A satellite antenna sits at the very top of a robot's mast. It needs a flat metal surface under it that extends at least 60 mm from its centre in every direction.

Datum is the mast's axis. The antenna is 35 mm square, weighs 60 g and is stuck on over the axis with a 3 mm adhesive foam pad, which is cut out round the heads of the plate's screws. The mast's end offers two M4 threads, 6 mm either side of the axis. Directly below the plate a camera clamp slides up and uses the plate as its upper stop; the clamp reaches 37 mm to one side, and a 25 mm wide boom leaves it at right angles to that, just under the plate. Leave both free.

The plate stands in sun and wind, and stems or branches may catch it with 30 N. 25 a year.

The antenna's 60 mm sets the least size. This plate is 180 mm square over its folds and shifted 20 mm toward the boom, so its nearest edge is still 70 mm from the axis.

It is 2 mm 5052 sheet, laser-cut and bent. A flat sheet of that size would flap and bend when a branch catches it, so two opposite edges are folded down as skirts, 50 mm high and 135 mm long. They run parallel to the boom, 88 mm from the axis at their inner faces. That leaves the clamp's 37 mm and the boom's width free, and the boom leaves by the open end.

Two 4.5 mm holes, 12 mm apart, take the mast's screws. The underside stays flat round them, because the clamp stops against it.

Outer corners are rounded to 3 mm so that they catch less and don't cut hands. The plate is tumbled and powder coated for outdoor use.

CAD program (build123d, mm):

```python
"""Top plate. Ground plane of the RTK antenna, with a skirt down each side."""

from build123d import *

THIN, THIN_R = 2, 2  # the sheet's thickness and its inner bend radius
CLEAR = {2.5: 2.9, 3: 3.4, 4: 4.5, 5: 5.5, 6: 6.6, 8: 9, 12: 12.5}  # clearance holes
PLUG_SCREWS = 12
PLATE, PLATE_SHIFT, SKIRT_L, SKIRT_H = 180, 20, 135, 50
ON = (Align.CENTER, Align.CENTER, Align.MIN)


def folded(line, thickness, radius):
    """Section of a bent sheet that lies to the left of a line of corners; radius is inside the bends."""
    points = [Vector(*p) for p in line]
    ways = [(b - a).normalized() for a, b in zip(points, points[1:])]
    lefts = [Vector(-w.Y, w.X) for w in ways]
    backs = [p + (a + b) * (thickness / (1 + a.dot(b))) for p, a, b in zip(points, lefts[:1] + lefts, lefts + lefts[-1:])]
    radii = radius if isinstance(radius, tuple) else [radius] * len(ways)
    with BuildSketch(mode=Mode.PRIVATE) as section:
        Polygon(*points, *reversed(backs), align=None)
        for front, back, a, b, r in zip(points[1:], backs[1:], ways, ways[1:], radii):
            outside, inside = (front, back) if a.cross(b).Z > 0 else (back, front)
            fillet(section.vertices().sort_by_distance(inside)[0], r)
            fillet(section.vertices().sort_by_distance(outside)[0], r + thickness)
    return section.sketch


half, back = PLATE / 2, PLATE_SHIFT + PLATE / 2
with BuildPart() as plate:
    extrude(Plane.XZ.offset(-back) * folded([(half, THIN - SKIRT_H), (half, THIN), (-half, THIN), (-half, THIN - SKIRT_H)], THIN, THIN_R), SKIRT_L)
    with Locations((0, PLATE_SHIFT)):
        Box(PLATE - 2 * (THIN_R + 1.5 * THIN), PLATE, THIN, align=ON)
    fillet(plate.edges().filter_by(Axis.Z).group_by(Axis.Y)[0] + plate.edges().filter_by(Axis.X).group_by(Axis.Z)[0], 3)
    with GridLocations(PLUG_SCREWS, 0, 2, 1):
        Hole(CLEAR[4] / 2)

result = plate.part
```
